A copper contact leaf, 18 mm wide, has to be pressed against a switch blade with about 100 N, at a point 36 mm above the base, and this piece does it from behind. It shares the leaf's three 3 mm rivets, which sit 17 mm above the base at 5 mm to each side of the centreline and 9.5 mm above it in the middle; the leaf starts 4 mm up and flares outward from 38 mm, which the spring must not touch. The cabinet is dry, the blade moves a few times a year but stays in for months, and 60,000 pieces are needed yearly.

The force has to last for months at a steady deflection, so I use hard spring-steel strip, stamped, zinc plated and baked.

It is 18 mm wide and 1 mm thick. From the upper rivets to the pressing edge is 19 mm, which gives 3 x 206,000 x 1.5 / 19³ = 135 N/mm. About 0.75 mm of deflection then gives 100 N. The worst section runs through the two upper rivet holes: 100 x 19 / 1.93 = 980 MPa, which calls for hard strip.

The spring lies flat on the leaf up to 22 mm, then bows 0.4 mm away and returns, so that it bears with its top edge at 36 mm, below the flare. The shape drawn is the loaded one. The crown is made 6 degrees sharper, and over the last 7 mm that is the 0.75 mm.

CAD program (CadQuery, mm):

```python
"""Backing spring. As it sits with the blade in, pressing its leaf on the blade.

Drawn lying down: y is the height above the base, and z = 0 is the back of the leaf.
"""

import math

import cadquery as cq

BAR_W = 18
CORNER_R = 1  # punches leave no sharp corners
LEAF_Z = 4
SPRING_T, SPRING_H = 1, 36
BOW_H, BOW, BOW_R = 22, 0.4, 4  # the spring stands off the leaf and bears with its top edge
RIVETS = [(-5, 17), (5, 17), (0, 9.5)]
RIVET_HOLE = 3.2
HALF = BAR_W / 2

# Slope of the bow, and the centres of its two bends
OUTER_R = BOW_R + SPRING_T
SLOPE = math.atan2(BOW, (SPRING_H - BOW_H) / 2)
FOOT = (BOW_H - OUTER_R * math.tan(SLOPE / 2), OUTER_R)
CREST = ((BOW_H + SPRING_H) / 2, BOW - BOW_R / math.cos(SLOPE))


def on_foot(radius, angle):
    """A point on the lower bend, its angle taken from straight down."""
    return FOOT[0] + radius * math.sin(angle), FOOT[1] - radius * math.cos(angle)


def on_crest(radius, angle):
    """A point on the crest bend, its angle taken from straight up."""
    return CREST[0] + radius * math.sin(angle), CREST[1] + radius * math.cos(angle)


spring = (
    cq.Workplane("YZ")
    .moveTo(LEAF_Z, 0)
    .lineTo(*on_foot(OUTER_R, 0))
    .threePointArc(on_foot(OUTER_R, SLOPE / 2), on_foot(OUTER_R, SLOPE))
    .lineTo(*on_crest(BOW_R, -SLOPE))
    .threePointArc(on_crest(BOW_R, 0), on_crest(BOW_R, SLOPE))
    .lineTo(SPRING_H, 0)
    .lineTo(SPRING_H, SPRING_T / math.cos(SLOPE))
    .lineTo(*on_crest(OUTER_R, SLOPE))
    .threePointArc(on_crest(OUTER_R, 0), on_crest(OUTER_R, -SLOPE))
    .lineTo(*on_foot(BOW_R, SLOPE))
    .threePointArc(on_foot(BOW_R, SLOPE / 2), on_foot(BOW_R, 0))
    .lineTo(LEAF_Z, SPRING_T)
    .close()
    .extrude(HALF, both=True)
    .edges("|Z")
    .fillet(CORNER_R)
)

rivet_holes = cq.Workplane("XY").pushPoints(RIVETS).circle(RIVET_HOLE / 2).extrude(2 * SPRING_T)

result = spring.cut(rivet_holes)
```
